Half a litre spilt in a delivery robot's cabin must stay in its ABS liner while the robot stands level, but the liner is open towards the doors and needs a sill there, 600 a year. Measured from the liner's floor, a removable divider slides out over the sill at 8 mm; the floor is flat for 148 mm each side of the middle and about 430 mm deep, then rises into the side walls with a radius of 37.5 mm. Loads of up to 15 kg are dragged across, about 45 N at a friction of 0.3, and the liner is wiped out with cleaning agents.

Half a litre on 296 x 430 mm of floor stands about 4 mm deep, and the divider allows less than 8. I make the sill 7.5 mm high.

It is laser-cut from 4 mm ABS, the liner's own material, so it can be bonded in and seal along its lower edge. That edge follows the floor and both corner radii. The ends are cut off square at 168 mm from the middle, where the floor has risen to 5.9 mm. This avoids a feather edge, and it sets the overflow level: with the rounded edges the liner holds about 0.8 litre.

The bond is at least 336 x 4 mm, so a drag of 45 N shears it with only 0.03 MPa. The drag acts at the sill's top, though, and tips it, mostly where the load touches. If a narrow load bears on 50 mm and the rest of the sill gives no help, 45 x 7.5 / (50 x 4² / 6) gives 2.5 MPa of pull at the bond's edge. Bonded ABS bears several MPa, so the bond holds, but with much less to spare than in shear.

CAD program (FreeCAD, mm):

```python
"""Liner sill. Lies flat: x across the tub, y up from its floor."""

import math
import FreeCAD as App
import Part
from FreeCAD import Vector

PLATE_IN = 158
LINER_X = 194
LINER_BLEND = 40
LINER_DRAFT = 3
LINER_WALL = 2.5
LINER_PLAY = 0.8
SILL_T, SILL_H, SILL_HALF = 4, 7.5, 168  # with its sill a tub holds 0.8 litre
LINER_H = PLATE_IN - LINER_PLAY / 2


def sind(angle):
    return math.sin(math.radians(angle))


def cosd(angle):
    return math.cos(math.radians(angle))


depth = LINER_H - LINER_WALL
top = LINER_X - LINER_WALL / cosd(LINER_DRAFT)
floor = top - depth * sind(LINER_DRAFT) / cosd(LINER_DRAFT)

# The blend starts at x = flat on the floor and is cut off at the sill's ends
blend = LINER_BLEND - LINER_WALL
flat = floor - blend * math.tan(math.radians((90 - LINER_DRAFT) / 2))
sweep = math.degrees(math.asin((SILL_HALF - flat) / blend))
mid_x = flat + blend * sind(sweep / 2)
mid_y = blend * (1 - cosd(sweep / 2))
end_y = blend * (1 - cosd(sweep))

p1 = Vector(-flat, 0, 0)
p2 = Vector(flat, 0, 0)
p3 = Vector(SILL_HALF, end_y, 0)
p4 = Vector(SILL_HALF, SILL_H, 0)
p5 = Vector(-SILL_HALF, SILL_H, 0)
p6 = Vector(-SILL_HALF, end_y, 0)
section = Part.Wire([
    Part.LineSegment(p1, p2).toShape(),
    Part.Arc(p2, Vector(mid_x, mid_y, 0), p3).toShape(),
    Part.LineSegment(p3, p4).toShape(),
    Part.LineSegment(p4, p5).toShape(),
    Part.LineSegment(p5, p6).toShape(),
    Part.Arc(p6, Vector(-mid_x, mid_y, 0), p1).toShape(),
])
sill = Part.Face(section).extrude(Vector(0, 0, SILL_T))

result = sill
Part.show(result)
```
